- Two parallel frame plates of a model helicopter, each 1.9 mm thick, must stand 26 mm apart. This piece keeps them there.
- At each of its places both plates have a 4.7 mm hole.
- Struts and tabs of 1.9 mm sheet are added on the outside later, each with an M3 x 10 screw into this piece. Until then the plates must already stay in line.
- The first screw must be tightened while the far end is still free.
- Load: up to 70 N across one end in a hard landing, with vibration.
- Seventy a year.

A plain spacer would drop out of the frame until its screws arrive. This one stands in both plates on 4.5 mm spigots, so the frame holds its line while the outer pieces are still missing.

The spigots are 1.7 mm long in 1.9 mm plates. They stay 0.2 mm below the surface, so the screw clamps sheet on sheet and friction carries the landing load. The body is 7 mm across, which leaves a shoulder of about 1 mm round each hole, and its length between shoulders sets the 26 mm.

An M3 x 10 screw reaches 7.9 mm into the piece after the outer sheet and the gap. The threads are 9.5 mm deep, so it never bottoms. A 2 mm cross hole at mid-length takes a pin that stops the spacer from turning. The rest is simple lathe work in 6061, tapped from both ends.

The model, in CadQuery:

```python
"""Tab spacer."""

import math
import cadquery as cq

PITCH = 0.5
CORE = 2.5  # tap drill
THREAD = 3
TAB_SPACER_THREAD = 9.5
EDGE = 0.2  # edge break of turned pieces
NARROW = 13  # half the gap between the plates of pylon and tower
SPIGOT, SPIGOT_HOLE, TOMMY_HOLE = 1.7, 4.7, 2  # a spacer whose screws come later stands in both plates on spigots; a pin in its cross hole holds it against turning


def tapped(d, depth):
    """Blind thread down from the origin, with the tap drill two pitches deeper."""
    drill = depth + 2 * PITCH
    tip = CORE / 2 / math.tan(math.radians(59))
    return (
        cq.Workplane("XZ")
        .polyline([(0, 0), (d / 2, 0), (d / 2, -depth), (CORE / 2, -depth), (CORE / 2, -drill), (0, -drill - tip)])
        .close()
        .revolve(360, (0, 0, 0), (0, 1, 0))
    )


def make_tab_spacer():
    spigots = (
        cq.Workplane("XY", origin=(0, 0, -SPIGOT))
        .circle((SPIGOT_HOLE - 0.2) / 2)
        .extrude(2 * NARROW + 2 * SPIGOT)
        .edges("%CIRCLE")
        .chamfer(EDGE)
    )
    body = cq.Workplane("XY").circle(7 / 2).extrude(2 * NARROW).edges("%CIRCLE").chamfer(EDGE)
    thread = tapped(THREAD, TAB_SPACER_THREAD).translate((0, 0, 2 * NARROW + SPIGOT))
    tommy = cq.Workplane("YZ", origin=(0, 0, NARROW)).circle(TOMMY_HOLE / 2).extrude(4, both=True)
    return (
        body.union(spigots)
        .cut(thread)
        .cut(thread.mirror("XY", (0, 0, NARROW)))
        .cut(tommy)
    )


result = make_tab_spacer()
```
